Needed: 20,000 a year of a rocking leg for a pupil-built walking robot. A coupler pulls its top to and fro, it swings about a fixed hip, and its lower end pushes on the ground.

Positions along the leg from the coupler's pivot:
- Coupler pivot at 0 and hip at 50 mm, both M3 screws across the leg.
- Ground contact at 85 mm.
- The hip screw leaves 3 mm for the leg's thickness at the hole.
- A neighbouring leg's top passes alongside the coupler pivot, 8 mm from this leg's centre line, so stay within 7 mm of that line there.

Loads and use:
- 17 N upward at the foot, up to 25 mm ahead of the hip, and 7 N sideways, when a hand presses above this leg.
- It swings about 20° at 30 cycles a minute, dry, in sun.
- One piece for both sides of the robot.
- Pupils may try other pivot positions, 10 mm apart.

The leg is a lever with its fulcrum at 50 mm, so a straight strip is enough. It is moulded in ABS, with 3.2 mm holes every 10 mm for trying other pivots. Between 30 and 40 mm a slot takes the place of two holes.

In its own plane the strip is deep, 13.4 mm, and 17 N × 25 mm gives only about 6 MPa. The sideways push decides the web: 7 N × 35 mm over (13.4 − 3.2) × 2.6² / 6 = 11.5 mm³ is 21 MPa at the hip hole, which ABS bears.

The 2.6 mm web fits the 3 mm that the hip screw leaves. The edges rise to 3.2 mm as 1 mm rims, which stiffen the strip clear of the nuts.

Half the width is 6.7 mm, which passes the neighbouring leg by 1.3 mm. The ends stand 6 mm beyond the top hole and 5 mm beyond the last hole at 80 mm, where the foot meets the ground. Symmetry about its length lets one moulding serve both sides.

The model, in build123d:

```python
"""Front leg."""

from build123d import *

LEFT, RIGHT = 1, -1
SIDES = (LEFT, RIGHT)
DRAFT = 1
HOLE = {2: 2.3, 2.5: 2.8, 3: 3.2}
STRIP_W, STRIP_T, WEB_T, RIM_W, RIM_R = 13.4, 3.2, 2.6, 1, 0.3
FULL_END = 6
FOOT_END = 5
WIDE_PITCH = 10
SLOT = (30, 40)
MARKS, MARK_D, MARK_OFF, MARK_DEPTH = (5, 15, 35, 55, 75), 3, 3.7, 0.2  # ejector marks
FRONT_LEG = 80
ON_BASE = (Align.CENTER, Align.CENTER, Align.MIN)
UNDER_BASE = (Align.CENTER, Align.CENTER, Align.MAX)
last = FRONT_LEG
end = FOOT_END
pitch = WIDE_PITCH

length = FULL_END + last + end
slotted = pitch == WIDE_PITCH
channel = STRIP_W - 2 * RIM_W
with BuildPart() as part:
    with BuildSketch():
        with Locations((length / 2 - FULL_END, 0)):
            Rectangle(length, STRIP_W)
    extrude(amount=STRIP_T, taper=DRAFT)
    with Locations((last / 2, 0, WEB_T)):
        Box(2 * length, channel, STRIP_T, align=ON_BASE, mode=Mode.SUBTRACT)
    fillet(part.edges().filter_by(Axis.X).group_by(Axis.Z)[-1], RIM_R)
    with BuildSketch():
        with Locations([(x, 0) for x in range(0, last + 1, pitch) if not (slotted and x in SLOT)]):
            Circle(HOLE[3] / 2)
        if slotted:
            with Locations((sum(SLOT) / 2, 0)):
                SlotCenterToCenter(SLOT[1] - SLOT[0], HOLE[3])
    extrude(amount=STRIP_T, mode=Mode.SUBTRACT)
    with Locations([(x, s * MARK_OFF, WEB_T) for x in MARKS if x < last for s in SIDES]):
        Cylinder(MARK_D / 2, MARK_DEPTH, align=UNDER_BASE, mode=Mode.SUBTRACT)

result = part.part
```
